The lower half of the case of a 1.8 kg bench power supply; it carries everything inside. Datum: middle of the inner floor, x right, y to the rear, z up, in mm.

- Two end plates, 293 wide, 114 high, corner radius 3, stand on the floor with outer faces at y = -78 and 83. Cover the front one by at least 5.
- Angles inside the side walls, outer faces at x = ±147, offer M4 threads at y = -64 and 69, z = 47.
- A matching upper half meets this one at z = 57.
- M3 screws: feet (±125, ±70); posts (±128, ±49), (-38, 49), (-20, -49), (139, -20).
- Air inlet of 650 mm² or more in the floor, x 10 to 115, y -75 to -55; openings 4 wide at most.
- One M4 point may take 50 N along y.
- Outside at most 310 × 180.
- Mains inside; wiped with water and ethanol.
- 400 a year, tooling under 500 euros.

A mould is out at 500 euros, so the shell is one 3 mm sheet of flame-retardant ABS, cut flat and bent hot into a U. Being an insulator, it needs no earth bond around the mains parts.

The inner bend radius is 3 mm, the same as the plates' corners, so the plates sit down on the floor. The shell is 300 × 170 mm outside and reaches 7 mm past the front plate. Its legs stop 0.15 mm short of the seam line, so the halves do not jam before the roof is seated.

Screw holes are 4.5 mm for M4 and 3.4 mm for M3. If one M4 screw takes the whole 50 N, the sheet bears 50 / (4 × 3) = 4 MPa.

Fourteen slots of 3.5 × 16 mm give 747 mm² for air. At 7 mm pitch the bars between them are as wide as the slots. The hole nearest a bend, at x = 139, ends 3.3 mm before the bend starts.

The model, in CadQuery:

```python
"""Lower shell. z = 0 is the underside of the floor; the brief's datum, the inner floor, is at z = 3."""

import cadquery as cq

WIDTH, DEPTH, HEIGHT = 300, 170, 120
WALL, BEND_R, SEAM_GAP = 3, 3, 0.3
CASE_SCREW_Y, CASE_SCREW_Z = (-64, 69), (-10, 10)
M3_CLEAR, M4_CLEAR = 3.4, 4.5
FEET = [(x, y) for x in (-125, 125) for y in (-70, 70)]
FLOOR_VENT, FLOOR_VENTS = (3.5, 16), [(16 + n * 7, -64) for n in range(14)]  # air for the mains corner, and a drain behind the panel
POSTS = [(x, y) for x in (-128, 128) for y in (-49, 49)] + [(-38, 49), (-20, -49)]
TIE_POST = (139, -20)
floor_holes = True

leg = (HEIGHT - SEAM_GAP) / 2
inside = (
    cq.Workplane("XY", origin=(0, 0, WALL))
    .box(WIDTH - 2 * WALL, DEPTH, leg, centered=(True, True, False))
    .edges("|Y and <Z")
    .fillet(BEND_R)
)
shell = (
    cq.Workplane("XY")
    .box(WIDTH, DEPTH, leg, centered=(True, True, False))
    .edges("|Y and <Z")
    .fillet(BEND_R + WALL)
    .cut(inside)
)

case_screws = (
    cq.Workplane("YZ")
    .pushPoints([(y, HEIGHT / 2 + CASE_SCREW_Z[0]) for y in CASE_SCREW_Y])
    .circle(M4_CLEAR / 2)
    .extrude(WIDTH, both=True)
)
shell = shell.cut(case_screws)

if floor_holes:
    screws = (
        cq.Workplane("XY")
        .pushPoints(FEET + POSTS + [TIE_POST])
        .circle(M3_CLEAR / 2)
        .extrude(WALL)
    )
    vents = (
        cq.Workplane("XY")
        .pushPoints(FLOOR_VENTS)
        .slot2D(*FLOOR_VENT[::-1], angle=90)
        .extrude(WALL)
    )
    shell = shell.cut(screws).cut(vents)

result = shell
```
